A drone's battery case is open underneath. Its power socket, already wired, slides up a slot in one side wall; your piece closes the slot below it.

Datum: middle of the case's underside, z up. The wall's outer face is at x = −25 and the wall is 1.4 mm thick. The slot is 8.7 mm wide from z = 0. The socket's body begins at z = 27.6. Its flange, 16 mm wide, lies on the wall's outer face, and its lower M3 screw enters from outside at y = 0, z = 23. The lid's edge is at x = −23.4. Its rims, each side of the slot from 3.6 mm off centre, reach z = 11, and one of its 2.2 mm tapping screws comes up at x = −20.6, y = 0, from z = 4.2. Cells 21.2 mm across stand at x = −11.2, y = ±15.7.

The plug is pushed and pulled at every battery change. 200 a year.

The tongue in the slot is 8.3 mm wide, 0.2 mm free each side, and stops 0.2 mm under the socket's body. On its own it could fall outward, so a 14 mm wide flange, 1.2 mm thick, laps the wall from inside. It starts at z = 11.2, just above the lid's rims.

Two screws then lock the piece. The socket's lower screw goes into a threaded insert in an 8 mm boss at z = 23, and takes its share of the plug's pull, which the lap passes on to the wall. The push goes from the socket's own flange straight into the wall. The lid's screw cuts its own thread in a second boss at the foot, so the lower end cannot swing either. Both bosses stand in the gap between the neighbouring cells.

Tongue, flange and crossed bosses would need a mould with slides. At 200 a year, PA12 powder printing makes them in one piece with no tooling.

CAD program (CadQuery, mm):

```python
"""Slot filler. Follows the socket up the case's slot, and laps the wall from inside. The socket's lower screw holds it, and the lid's middle screw goes into its foot"""

import cadquery as cq

SIDES = (1, -1)
INSERT_HOLE = 6.5
XT60 = (15.8, 8.3, 16, 7.2, 4.3)
PLUG_EARS = 25
TAPPING_PILOT = 1.8
TAPPING_DEPTH = 8
PLAY = 0.2  # a side, round printed pieces
PACK = (50, 154, 80)
PACK_WALL = 1.4
PACK_AT = (76.5, 0, 20.5)
LID_BOSS = 4.2
LID_SCREW = (20.6, 72.8)
LID_RIM = (1.2, 11)
PLUG_Z, PLUG_BOSS, FILLER_LAP = 56, 8, 7  # the slot filler's half width behind the wall
SOCKET_Z = PLUG_Z - PACK_AT[2]
BOSS = {2: 6.4, 2.5: 7.4, 3: 9}


def block(xs, ys, zs):
    """A box between two values on each axis."""
    return cq.Workplane("XY", origin=(xs[0], ys[0], zs[0])).box(
        xs[1] - xs[0], ys[1] - ys[0], zs[1] - zs[0], centered=False
    )


def plug_ears(x, z):
    return [(x, 0, z + s * PLUG_EARS / 2) for s in SIDES]


def slot_screw(z):
    """The lid's screw under the power socket, which goes into the slot filler."""
    return (-LID_SCREW[0], 0, z)


side, half, top = -PACK[0] / 2, XT60[1] / 2, SOCKET_Z - XT60[0] / 2 - PLAY
lower, behind = plug_ears(side, SOCKET_Z)[1], side + PACK_WALL + PLAY

lap = (
    block((behind, behind + LID_RIM[0]), (-FILLER_LAP, FILLER_LAP), (LID_RIM[1] + PLAY, top))
    .edges("|X and >Z")
    .chamfer(1)
)

reach, r = side + LID_SCREW[0], BOSS[2] / 2
foot = (
    cq.Workplane("XY", origin=slot_screw(LID_BOSS))
    .moveTo(reach, -r)
    .lineTo(0, -r)
    .threePointArc((r, 0), (0, r))
    .lineTo(reach, r)
    .close()
    .extrude(TAPPING_DEPTH + 1)
)

ear = cq.Workplane("YZ", origin=lower).circle(PLUG_BOSS / 2).extrude(INSERT_HOLE)
pilot = cq.Workplane("XY", origin=slot_screw(LID_BOSS)).circle(TAPPING_PILOT / 2).extrude(TAPPING_DEPTH)
ear_hole = cq.Workplane("YZ", origin=lower).circle(4 / 2).extrude(INSERT_HOLE)

filler = (
    block((side, side + PACK_WALL), (-half, half), (0, top))
    .union(block((side, behind), (-half, half), (LID_RIM[1] + PLAY, top)))
    .union(lap)
    .union(foot)
    .union(ear)
    .cut(pilot)
    .cut(ear_hole)
)

result = filler
```
